A spring-loaded vacuum nozzle slides up and down by 5 mm, and this part must keep it from turning, so that its hose and earth lead do not wind up. It is clamped on the nozzle's 5 mm threaded shaft between a nut and a cable lug; a fixed 3 mm pin stands parallel to the shaft, 8 mm to its right, and rises 9 mm above the holder, while the clamped place moves from 2.5 to 7.5 mm above it. A wall stands 8 mm behind the shaft's axis, the hose twists with no more than 0.05 N m, and 20 a year are needed.

The pin already stands parallel to the motion, so a flat plate with an open slot is enough: it slides along the pin and cannot turn. I laser-cut it from 1.21 mm stainless steel 304, with no bend.

The slot is 3.2 mm wide for the 3 mm pin. That leaves 0.1 mm on each side, or 0.7 degrees of turn at 8 mm. The hose's 0.05 N m puts only 0.05/0.008 = 6 N on the pin.

At full float the plate's upper face is 7.5 + 1.21 = 8.7 mm above the holder, so it stays on the 9 mm pin. A thicker sheet of 3 mm would stand above the pin's end.

The plate is 10 mm wide, which leaves 3 mm to the wall behind. A 5.2 mm hole goes over the shaft, and 3.3 mm of metal remains between hole and slot.

CAD program (FreeCAD, mm):

```python
"""Nozzle fork."""

import FreeCAD as App
import Part
from FreeCAD import Vector

FLAG_T = 1.21
SHAFT_D = 5
KEY_PIN_X = 8
FORK_W = 10
FORK_REACH = 11
FORK_SLOT = 3.2


def panel(x0, x1, y0, y1, radius, thickness):
    box = Part.makeBox(x1 - x0, y1 - y0, thickness, Vector(x0, y0, 0))
    corners = [e for e in box.Edges if e.BoundBox.ZLength > thickness / 2]
    return box.makeFillet(radius, corners)


def make_nozzle_fork():
    fork = panel(-FORK_W / 2, FORK_REACH, -FORK_W / 2, FORK_W / 2, 1, FLAG_T)
    shaft = Part.makeCylinder(SHAFT_D / 2 + 0.1, FLAG_T + 2, Vector(0, 0, -1))

    # round-ended slot, open at the tip of the fork
    x0, x1, r = KEY_PIN_X - 0.5, FORK_REACH + 1, FORK_SLOT / 2
    end = Part.Arc(Vector(x0, r, -1), Vector(x0 - r, 0, -1), Vector(x0, -r, -1))
    sides = Part.makePolygon([
        Vector(x0, -r, -1),
        Vector(x1, -r, -1),
        Vector(x1, r, -1),
        Vector(x0, r, -1),
    ])
    slot = Part.Face(Part.Wire([end.toShape()] + sides.Edges)).extrude(Vector(0, 0, FLAG_T + 2))

    return fork.cut(shaft).cut(slot)


result = make_nozzle_fork()
Part.show(result)
```
